Two equal walls, 60 mm apart inside, form the battery and motor frame of a model helicopter; 600 are needed a year. Measured aft from the mast and up from the ground, in mm, M3 screws hold tray bars at (-101, -179, -260; 171.5), (-286; 155.5), (37, 73; 176) and (-215, -158, -100, 4; 94.5), the motor mount at (-78, -48, -18; 166) and spacer bars at (83; 214), (-291; 143) and (65; 113), while cable ties pass at (-80, -30; 173.5) and 4.9 mm spigots from the upper frame enter at (61; 215.5) and (95; 236). Outside, an angle lies along the wall from -235 to 66 with its heel at height 87, and in a hard landing the packs, 950 g centred at -146, bend each wall with 3.2 N m over the front leg at -77.

All the fixings lie in one plane, so the wall is a flat plate routed from 2 mm phenolic laminate, and one drawing serves both sides. It is about 400 mm long and 155 mm high. The lower edge follows the angle's heel at 87 mm, and a tail rises aft to reach the two spigots.

Over the front leg the plate is 90 mm high. Even with a 42 mm window there, 3.2 N m gives less than 2 MPa, so I can open eight windows to save mass. Their corners are rounded to 2 mm for the router's cutter. Screw holes are 3.3 mm. The spigots get 5 mm holes, which leave 0.1 mm for adhesive. Five slots of 27 x 3.4 mm lie in a row along the upper part.

The part in CadQuery (millimetres):

```python
"""Lower side plate."""

import cadquery as cq

CLEAR = {2: 2.2, 2.5: 2.8, 3: 3.3, 4: 4.4}
SHEET = 2
FRAME_TIES = [(61, 215.5), (95, 236)]        # where the lower frame hangs on the upper one
SPIGOT_D = 5                                 # of the spacers there, in the lower plates
LOWER_TOP, LOWER_BOTTOM, NOSE_X = 177, 87, -300
LOWER_OUTLINE = [(NOSE_X, 97), (NOSE_X, 161), (-272, 161), (-272, LOWER_TOP), (30, LOWER_TOP), (57, 221), (97, 242), (102, 236), (77, 162), (69, LOWER_BOTTOM),
                 (-235, LOWER_BOTTOM), (-235, 97)]
LOWER_WINDOWS = [[(50, 183), (66, 183), (74, 207), (65, 207)], [(44, 167), (65, 167), (56, 110), (20, 110)], [(-5, 160), (32, 165), (9, 112), (-5, 112)],
                 [(-43, 138), (-27, 159), (-11, 138), (-27, 117)], [(-79, 138), (-63, 159), (-47, 138), (-63, 117)],
                 [(-57, 111), (-45, 129), (-33, 111)], [(-93, 112), (-82, 130), (-69, 112)], [(-93, 157), (-70, 157), (-83, 143)]]
STRAP_SLOTS, STRAP_SLOT_Z = [-100 - 36 * k for k in range(5)], 162
RADIO_MEMBERS = [(x, 171.5) for x in (-101, -179, -260)]
GYRO_MEMBERS = [(-286, 155.5)]
CONTROLLER_MEMBERS = [(37, 176), (73, 176)]
FLOOR_MEMBERS = [(x, 94.5) for x in (-215, -158, -100, 4)]
BOOM_STRUT_FOOT = (65, 113)
NOSE_MEMBER = (-291, 143)
LOWER_MEMBERS = [(83, 214), NOSE_MEMBER]
MOUNT_BOLTS = (-78, -48, -18)
MOUNT_Z = 166
TIE_X = (-80, -30)
TIE_Z = LOWER_TOP - 3.5


def outline(points, radius):
    """A flat polygon with round corners, as thick as the sheet."""
    return cq.Workplane("XY").polyline(points).close().extrude(SHEET).edges("|Z").fillet(radius)


MOUNT_SCREWS = [(x, MOUNT_Z) for x in MOUNT_BOLTS]
LOWER_BOLTS = [*RADIO_MEMBERS, *GYRO_MEMBERS, *CONTROLLER_MEMBERS, *LOWER_MEMBERS, *MOUNT_SCREWS]

plate = outline(LOWER_OUTLINE, 3)
for window in LOWER_WINDOWS:
    plate = plate.cut(outline(window, 2))

plate = (
    plate.faces(">Z").workplane(origin=(0, 0, SHEET))
    .pushPoints([(x, STRAP_SLOT_Z) for x in STRAP_SLOTS])
    .slot2D(27, 3.4)
    .cutThruAll()
    .pushPoints([*LOWER_BOLTS, *FLOOR_MEMBERS, BOOM_STRUT_FOOT, *((x, TIE_Z) for x in TIE_X)])
    .hole(CLEAR[3])
    .pushPoints(FRAME_TIES)
    .hole(SPIGOT_D)
)

result = plate
```
